Two divider legs turn on this pin through 92 degrees, and it also keeps them pressed together. Work from the front face of the legs, on the pivot axis.

The legs' heads make a stack 6 mm thick, with 6.0 mm bores whose mouths are chamfered 0.3 mm. The front face is flat to at least 10 mm from the axis. Behind the stack sits a spring washer, 3 mm thick. Its underside is hollowed 13 mm across and 1.4 mm deep, and its 4.1 mm hole opens at the back in a 90 degree countersink, 6 mm across.

Once fitted, the pin must keep the washer bent by 0.02 mm, which takes 700 N, and must never come undone in use. The legs may shift sideways on it by no more than 0.05 mm. Grease is present. Quantity: 8,000 a year.

The joint must stay closed for good, so I make the pin a rivet, turned from soft S235 bar that can be spun over without cracking.

Upsetting swells a shank. To keep that away from the bearing, the 5.97 mm journal stops 7 mm below the head, and only a thinner spigot is upset. The journal has 0.03 mm of play in the bores. It ends about 0.4 mm short of the hollow's floor, so the washer can be drawn down freely.

The spigot fills the 4.1 mm hole and the countersink, and stands 0.5 mm proud, so that the riveting tool never bears on the washer. At 700 N it carries 700 / 13.2 = 53 MPa.

The program shows the rivet as set. It is turned with a plain spigot, 4.0 mm across, to pass the washer's hole. The set spigot and tail hold 44.8 mm³, so the plain one is 44.8 / 12.57 = 3.6 mm long.

The head is 16.5 mm across and 3 mm high, and spreads the grip over the leg. Its rim is bevelled by 2.2 mm. A 0.2 mm radius under the head fits within the bore's 0.3 mm chamfer.

The part in FreeCAD (millimetres):

```python
"""Pivot rivet, as set; it is turned with a plain spigot."""

import math

import FreeCAD as App
import Part
from FreeCAD import Vector

LEG_T = 6
DISC_D, DISC_H, DISC_BEVEL = 16.5, 3, 2.2  # the rivet's head, and the washer behind
WASHER_FLEX = 0.02  # bent so far by the rivet, it presses with 700 N
PIVOT_D, PIVOT_PLAY, PIVOT_L = 6, 0.03, 7  # the journal ends clear of the hollow's floor
WASHER_HOLE_D = 4.1
SINK_D = 6
SPUN_H = 0.5  # the upset end stands proud, so that the riveter never bears on the washer
NECK_R = 0.2

journal, spigot, grip = (PIVOT_D - PIVOT_PLAY) / 2, WASHER_HOLE_D / 2, LEG_T + DISC_H - WASHER_FLEX

shank = Part.makePolygon([
    Vector(0, 0, DISC_H),
    Vector(0, 0, -grip - SPUN_H),
    # the tail fills the washer's countersink
    Vector(SINK_D / 2 - SPUN_H, 0, -grip - SPUN_H),
    Vector(SINK_D / 2, 0, -grip),
    Vector(spigot, 0, SINK_D / 2 - spigot - grip),
    Vector(spigot, 0, -PIVOT_L),
    Vector(journal, 0, -PIVOT_L),
    Vector(journal, 0, -NECK_R),
])
bulge = NECK_R * (1 - math.sqrt(0.5))
neck = Part.Arc(
    Vector(journal, 0, -NECK_R),
    Vector(journal + bulge, 0, -bulge),
    Vector(journal + NECK_R, 0, 0),
).toShape()
head = Part.makePolygon([
    Vector(journal + NECK_R, 0, 0),
    Vector(DISC_D / 2, 0, 0),
    Vector(DISC_D / 2, 0, DISC_H - DISC_BEVEL),
    Vector(DISC_D / 2 - DISC_BEVEL, 0, DISC_H),
    Vector(0, 0, DISC_H),
])

profile = Part.Face(Part.Wire(shank.Edges + [neck] + head.Edges))
result = profile.revolve(Vector(0, 0, 0), Vector(0, 0, 1), 360)
Part.show(result)
```
